Inside each barrel of a 38 kV current-limiting fuse, two silver ribbons and a trip wire are wound on a support and buried in sand. Design that support, for 1,000 barrels a year.

Heights count from the lower end plate.

- End plates: 771.6 mm apart, each with a 28 mm hub. Arms at 90° and 270° must flex beyond the hub. Tabs 7 mm wide reach 30 mm inwards beside 0° and 180°, at 21 mm radius.
- Ribbons: 4.5 mm wide, wound at 21 mm radius, 13 turns of 55.4 mm lead, starting at 25.8 mm, at 0° and 180°. Sand must reach both faces.
- Wire: 0.2 mm, midway between the ribbons. It leaves the centre at 120°, 30.4 mm up.
- A 16 mm indicator housing stands 25.4 mm high on the axis, its wire already fitted when the support goes on.
- It must insulate 38 kV beside arcs.

Arcs burn right beside this part, so it has to be a ceramic. Porcelain can be extruded as a long star, notched while green, then fired and ground to length.

Six fins, 5 mm thick, carry the windings. At 21 mm radius they stand at 22 mm pitch, so more than three quarters of each ribbon lies free in sand. The 28 mm hub leaves over 5 mm of sand behind the taut ribbon.

Notches 2 mm deep in the 46 mm star hold each turn in place. They are 6.4 mm wide for the ribbons, about 0.9 mm of play a side, and 1.7 mm for the wire.

The 18 mm bore clears the indicator housing by 1 mm all round. A 4 mm slot, open at the lower end, lets the core slide down past the fitted wire. Over the last 8 mm the fins taper to 30 mm diameter, so the end plates' arms can flex.

CAD program (CadQuery, mm):

```python
"""Star core."""

import cadquery as cq
from math import atan, degrees, hypot, pi

FUSE_L = 784
LID_T = 4
FERRULE_T = 1.2
DISC_T = 1
CORE_D, CORE_HUB, CORE_BORE, FINS, FIN_T = 46, 28, 18, 6, 5
WIND_R, NOTCH_PLAY, SLOT_W = 21, 1.5, 4  # the windings lie on the floors of notches in the fins
RIBBONS = 2
RIBBON_W = 4.9
TURNS = 13
RIBBON_START = 32
DISC_Z = LID_T + FERRULE_T
CORE_Z = DISC_Z + DISC_T
CORE_L = FUSE_L - 2 * CORE_Z
LEAD = (FUSE_L - 2 * RIBBON_START) / TURNS
WIRE_D = 0.2
WIRE_FROM, WIRE_TO = 120, 360 * TURNS + 180  # degrees round the core, from its slot to the upper tab
WIRE_Z = RIBBON_START + LEAD * (WIRE_FROM - 180 / RIBBONS) / 360  # it runs midway between the ribbons


def wound(angle):
    """The place on a winding, so many degrees further on."""
    return cq.Location((0, 0, LEAD * angle / 360), (0, 0, 1), angle)


def notch(width):
    inside = cq.Workplane().cylinder(LEAD, WIND_R).rotate((0, 0, 0), (0, 0, 1), 180)
    return (
        cq.Workplane()
        .box(CORE_D / 2 + 1, 2 * FIN_T, width, centered=(False, True, True))
        .rotate((0, 0, 0), (1, 0, 0), degrees(atan(LEAD / (2 * pi * WIND_R))))
        .cut(inside)
        .val()
    )


step = 360 // FINS
star = (
    cq.Workplane()
    .transformed(rotate=(0, 0, step / 2))
    .circle(CORE_HUB / 2)
    .extrude(CORE_L)
    .polarArray(CORE_D / 2, 0, 360, FINS)
    .rect(CORE_HUB, FIN_T)
    .extrude(CORE_L)
    .edges("|Z")
    .filter(lambda e: hypot(e.Center().x, e.Center().y) < CORE_HUB)
    .fillet(1.5)
)

# the fins taper off, so that the end plates' arms can give
turned = (
    cq.Workplane()
    .circle(CORE_D / 2)
    .extrude(CORE_L)
    .edges("%CIRCLE")
    .chamfer(8)
    .faces(">Z")
    .workplane()
    .hole(CORE_BORE)
)

slot = (
    cq.Workplane()
    .box(CORE_D, SLOT_W, WIRE_Z + WIRE_D / 2 - CORE_Z, centered=(True, True, False))
    .rotate((0, 0, 0), (0, 0, 1), WIRE_FROM)
)

ribbon_notch = notch(RIBBON_W + NOTCH_PLAY)
wire_notch = notch(WIRE_D + NOTCH_PLAY)
notches = []
for i in range(RIBBONS):
    start = cq.Location((0, 0, RIBBON_START - CORE_Z), (0, 0, 1), 360 / RIBBONS * i)
    notches += [ribbon_notch.moved(start * wound(angle)) for angle in range(step // 2, 360 * TURNS, step)]
start = cq.Location((0, 0, WIRE_Z - CORE_Z), (0, 0, 1), WIRE_FROM)
notches += [wire_notch.moved(start * wound(angle)) for angle in range(step // 2, WIRE_TO - WIRE_FROM, step)]

result = star.intersect(turned).cut(slot).cut(cq.Compound.makeCompound(notches))
```
